Wanted: the slider that carries a microscope's slide holder 75 mm from side to side. It runs in a dovetail groove along the stage's rear edge. Distances are behind the optical axis, to its right at mid-travel, and from the stage's top face.

- Groove: centred 78 behind, floor 6.8 down, 9 mm wide there, 60° flanks. The rear flank is a steel gib, set against the slider in assembly. The stage is 140 mm wide; its ledge beside the groove is 4 down. A wall stands 62.7 behind.
- Holder: lies on the slider, 0.2 mm clear of the stage. Two M3 thumb screws, 78 behind and 37 to each side, enter 4 mm.
- Rack, 85 x 8 x 4 mm, hung underneath: M2 screws 67.4 behind, 27.5 and 97.5 right. Its pinion is 62.5 right.
- Stop: a fixed M3 screw tip, 78 behind and 62.5 right, rises 1.3 mm above the groove floor and takes 40 N.

A vernier at the rear edge, centred 64.5 right, needs a millimetre scale. Ethanol wipes; 4,000 yearly.

I mill this from brass bar, which slides well in a greased groove and takes fine threads. The body is 22 mm wide and 4 mm thick. Its top stands 0.2 mm above the stage, which gives the holder its clearance. The tongue below rests on the groove floor, so the body clears the ledge by 0.2 mm. Its flanks leave 0.01 mm for grease.

The length is 178 mm, from 72 mm left to 106 mm right. The right end must carry the rack past a pinion 62.5 mm out, through 37.5 mm each way. Even at the right-hand stop, 104 mm of tongue stays in the groove.

A slot under the tongue, 78 mm long and 4 mm wide, meets the 3 mm stop screw after 78 - 3 = 75 mm. It is 2.5 mm deep, which leaves 0.5 mm between it and the tip of the right-hand thumb screw. At 40 N the slot's end sees 40 / (3 x 1.3) = 10 MPa.

Marks at 1 mm are engraved along the rear edge. The outside is painted black.

The model, in build123d:

```python
"""Carriage."""

from math import radians, tan
from build123d import *

UP = (0, 0, 1)
DOWN = (0, 0, -1)
SIDES, CUT = (1, -1), Mode.SUBTRACT
SET, MESH = 0.01, 0.1  # as set in assembly: the grease film on a stage way, and how far a stage rack is pushed into mesh
MODULE = 0.5
FLANK = tan(radians(30))  # 60 degree dovetails
LAND = 0.5  # taken off the sharp edges of a dovetail
TICK = 0.15  # depth of engraved ticks
PITCH = {2: 0.4, 2.5: 0.45, 3: 0.5, 4: 0.7, 5: 0.8}


def holes(d, depth, along, places, **more):
    return [dict(at=at, along=along, d=d, depth=depth, **more) for at in places]


def tapped(size, depth, along, places):
    return holes(size - PITCH[size], depth + 3 * PITCH[size], along, places, tap=size, tap_depth=depth)


def spot(place, x=0, y=0, z=0):
    return tuple((place * Pos(x, y, z)).position)


STAGE_REAR = -85
PLATE_LOW = -21
CARRIAGE_TOP = 0.2  # the slide holder clears the stage by this
LEDGE_X = -63
LEDGE_Z = CARRIAGE_TOP - 4
TONGUE_X, TONGUE_HALF, TONGUE_Z, CARRIAGE_ENDS = -78, 4.5, CARRIAGE_TOP - 7, (-72, 106)
CROSS_TRAVEL = 75
STOP_SLOT = 2.5
FORE_TEETH = 28
FORE_R = MODULE * FORE_TEETH / 2
DRIVE_Y = 62.5
FORE_RACK_X = -36
STAGE_RACK_HOLES = holes(2.5, 5, UP, [(4, s * 35, -2) for s in SIDES], seat=(4.5, 1.8))
CROSS_RACK = Pos(LEDGE_X - MODULE + MESH, DRIVE_Y, LEDGE_Z - 2) * Rot(0, 0, 180)
FORE_RACK = Pos(FORE_RACK_X, DRIVE_Y - FORE_R + MESH, PLATE_LOW - 2) * Rot(0, 0, -90)
CROSS_TAPS, FORE_TAPS = (tapped(2, 5, UP, [spot(rack, *h["at"][:2], 2) for h in STAGE_RACK_HOLES]) for rack in (CROSS_RACK, FORE_RACK))
HOLDER_TAPS = tapped(3, 8, DOWN, [(TONGUE_X, s * 37, CARRIAGE_TOP) for s in SIDES])
CROSS_SCALE = [((STAGE_REAR + (2.8 if y % 5 == 0 else 1.8), y, CARRIAGE_TOP), (STAGE_REAR - 1, y, CARRIAGE_TOP)) for y in range(25, 106)]


def turned(*outline, mode=Mode.ADD):
    """Revolves an outline of (diameter, z) about Z; a third number rounds that corner."""
    with BuildSketch(Plane.XZ) as section:
        figure([(d / 2, *rest) for d, *rest in outline])
    revolve(section.sketch, Axis.Z, mode=mode)


def figure(corners):
    """A polygon in the open sketch; a third number rounds that corner."""
    with BuildSketch() as flat:
        Polygon(*[c[:2] for c in corners], align=None)
        for x, y, r in (c for c in corners if len(c) == 3):
            fillet(flat.vertices().sort_by_distance((x, y, 0))[0], r)
    add(flat.sketch)


def oblong(x0, x1, y0, y1, *r):
    return [(x0, y0, *r), (x1, y0, *r), (x1, y1, *r), (x0, y1, *r)]


def prism(corners, start, end, draft=0, plane=Plane.XY, mode=Mode.ADD, blend=0):
    """Extrudes a polygon from start to end along the plane's normal; it narrows by the draft, and blend rounds its far edges."""
    with BuildSketch(plane.offset(start)) as section:
        figure(corners)
    solid = extrude(section.sketch, end - start, taper=draft, mode=Mode.PRIVATE).solid()
    if blend:
        solid = solid.fillet(blend, solid.faces().sort_by(Axis((0, 0, 0), plane.z_dir * (end - start)))[-1].edges())
    add(solid, mode=mode)


def block(x0, x1, y0, y1, z0, z1, mode=Mode.ADD):
    prism(oblong(x0, x1, y0, y1), z0, z1, mode=mode)


def dovetail(half, floor, mouth, middle=0):
    narrow = half - abs(mouth - floor) * FLANK
    return [(middle - half, floor), (middle + half, floor), (middle + narrow, mouth), (middle - narrow, mouth)]


def drill(table):
    """Cuts a table of holes, with their points, threads, countersinks and counterbores."""
    cutters = []
    for h in table:
        d, depth = h.get("ream", h["d"]), h["depth"]
        mouth = [(d, -1)]
        if "tap" in h or "seat" in h:
            wide, deep = h.get("seat") or (h["tap"], h["tap_depth"])
            mouth = [(wide, -1), (wide, deep), (d, deep)]
        if "countersink" in h:
            mouth = [(h["countersink"], -1), (h["countersink"], 0), (d, (h["countersink"] - d) / 2)]
        with BuildPart() as cutter:
            turned((0, -1), *mouth, (d, depth), (0, depth + 0.3 * d))
        cutters.append(Plane(h["at"], z_dir=h["along"]).location * cutter.part)
    add(cutters, mode=CUT)


def engrave(lines, normal=lambda at: UP):
    """Cuts a V groove along each line."""
    grooves = []
    for a, b in lines:
        on = Plane(a, x_dir=normal(a), z_dir=Vector(b) - Vector(a))
        vee = Face(Wire.make_polygon([(-TICK, 0), (TICK, 2 * TICK), (TICK, -2 * TICK)]))
        grooves.append(Solid.extrude(on * vee, Vector(b) - Vector(a)))
    add(grooves, mode=CUT)


with BuildPart() as p:
    prism(dovetail(TONGUE_HALF - SET, TONGUE_Z, LEDGE_Z, TONGUE_X), *[-y for y in CARRIAGE_ENDS], plane=Plane.XZ)
    block(TONGUE_X - TONGUE_HALF + LAND, TONGUE_X + TONGUE_HALF - LAND, *CARRIAGE_ENDS, TONGUE_Z, 0, Mode.INTERSECT)
    block(STAGE_REAR, LEDGE_X, *CARRIAGE_ENDS, LEDGE_Z, CARRIAGE_TOP)
    with BuildSketch(Plane.XY.offset(TONGUE_Z)):  # for the stop screw
        with Locations((TONGUE_X, DRIVE_Y)):
            SlotCenterToCenter(CROSS_TRAVEL - 1, 4, rotation=90)
    extrude(amount=STOP_SLOT, mode=CUT)
    drill(CROSS_TAPS + HOLDER_TAPS)
    engrave(CROSS_SCALE)

result = p.part
```
